The rack on top of a tracked robot stands on a rectangular frame, and this is the frame's rear member. It meets two side members of tube, 15 mm wide and 25 mm high, whose centre lines are 320 mm apart, with a 15 mm square post on each corner; into its top go two M6 rivet nuts, 9 mm in diameter and 15 mm long, at 100 mm either side of the middle, and two 4.2 mm tapping screws for a strap, at 60 mm to the left and 132 mm to the right. It shares a 20 kg tool with two other cross members, outdoors and over bumps, and 20 are built a year.

The tool's share is small: 20 kg doubled for bumps, over three members, is about 130 N. The rivet nuts decide the section. They reach 15 mm down and need free depth below them for the screw's tip. In a 25 mm high tube with 1.5 mm walls, 8.5 mm is left; a 15 mm tube would be too shallow.

So the rail is the same 15 x 25 mm box tube as its neighbours, in mild steel S235, which welds easily. It is sawn to 335 mm on its long side with a 45 degree mitre at each end. The mitres close the tube's ends, so no caps are needed.

The holes go through the top wall only: 9 mm for the rivet nuts, 3.3 mm for the tapping screws. The bottom stays whole.

CAD program (build123d, mm):

```python
"""Lower rear rail."""

from build123d import *

SIDES = (-1, 1)  # right, left
TUBE, TUBE_WALL, RAIL_H = 15, 1.5, 25
RACK_W = 320
PILOT = 3.3
RIVET_NUT, PAYLOAD_Y = (9, 15), 100  # the payload is bolted to six M6 rivet nuts, toward the rear of the rack
STRAP_END_Y = 60
TAIL_Y = -132
LOW = (Align.CENTER, Align.CENTER, Align.MIN)


def tube_section(w, h, wall):
    with BuildSketch() as ring:
        RectangleRounded(w, h, wall + 0.5)
        RectangleRounded(w - 2 * wall, h - 2 * wall, 0.5, mode=Mode.SUBTRACT)
    return ring.sketch


def mitres(length):
    """What two 45 degree cuts take from a tube along X, whose long side is at +Y."""
    with BuildSketch() as waste:
        for e in SIDES:
            Polygon(*[(e * (length / 2 + x), y) for x, y in ((-TUBE, -TUBE), (TUBE, -TUBE), (TUBE, TUBE))][::e], align=None)
    return waste.sketch


def make_lower_front_rail():
    with BuildPart() as rail:
        extrude(Plane.YZ * tube_section(TUBE, RAIL_H, TUBE_WALL), (RACK_W + TUBE) / 2, both=True)
        extrude(mitres(RACK_W), RAIL_H, both=True, mode=Mode.SUBTRACT)
    return rail.part


with BuildPart() as rail:
    add(make_lower_front_rail())
    with Locations((STRAP_END_Y, 0), (TAIL_Y, 0)):
        Cylinder(PILOT / 2, RAIL_H, align=LOW, mode=Mode.SUBTRACT)
    with Locations(*[(s * PAYLOAD_Y, 0) for s in SIDES]):
        Cylinder(RIVET_NUT[0] / 2, RAIL_H, align=LOW, mode=Mode.SUBTRACT)

result = rail.part
```
